- Four equal links form a diamond that grows taller as a carriage rises, to show a change of shape.
- Datum: the lower anchor pin, which is fixed. The upper anchor pin is straight above it, 69.5 mm away at rest and 115.5 mm at full lift.
- All pins are beech dowels of 4.9 to 5 mm. The links turn on them.
- The links lie in two layers, each 3 mm thick with 0.3 mm between. Caps of 17 mm diameter on the anchor pins face the outer layer.
- Behind the line of the anchors there is 91 mm of room.
- Load: friction only. If a child holds the diamond, 44 N along the line of the anchors.
- Indoors, dry. 20,000 a year.

The diamond must never pull straight, or it would lock. Two links of 67 mm reach 134 mm, which is 18.5 mm more than the anchors' widest distance. At rest the knees stand 57 mm out, well inside the room behind.

Held at the lowest position, where the links lie flattest, 44 N puts about 42 N in each link if both knees are held. If only one is held, the links at the free knee carry nothing, and a link at the held one takes up to 85 N. The strap is 10 x 3 mm, so that is 2.8 MPa. Routed 3 mm plywood is ample and fills its layer exactly.

The ends are 18 mm discs. They give a 17 mm cap a full face to run against and leave 6.3 mm of wood round each hole. The holes are 5.4 mm, so the links swing freely on the thickest dowel, and one side is chamfered to lead the pins in. Both ends are alike, so one shape serves all four places.

CAD program (OpenSCAD, mm):

```openscad
// Diamond link.

$fn = 96;

PLY = 3;  // calibrated sheet, sanded to 2.9 to 3.1
RUN_HOLE = 5.4;  // a dowel turns or slides
LEAD_IN = 0.3;  // on dowel ends and the mouths of their holes
INSIDE_R = 1.2;  // left by the cutter
DIAMOND_LINK = 67;
DIAMOND_WIDE = 10;
LINK_END = 18;
eps = 0.01;

// The profile as the router leaves it: inside corners rounded.
module routed() {
    offset(r = -INSIDE_R) offset(delta = INSIDE_R) children();
}

module profile() {
    translate([0, -DIAMOND_WIDE / 2])
        square([DIAMOND_LINK, DIAMOND_WIDE]);
    for (x = [0, DIAMOND_LINK])
        translate([x, 0])
            circle(d = LINK_END);
}

// A through hole with a lead-in at its top mouth.
module run_hole() {
    translate([0, 0, -eps])
        cylinder(d = RUN_HOLE, h = PLY + 2 * eps);
    translate([0, 0, PLY - LEAD_IN])
        cylinder(r1 = RUN_HOLE / 2, r2 = RUN_HOLE / 2 + LEAD_IN + eps, h = LEAD_IN + eps);
}

difference() {
    linear_extrude(PLY)
        routed() profile();
    for (x = [0, DIAMOND_LINK])
        translate([x, 0, 0])
            run_hole();
}
```
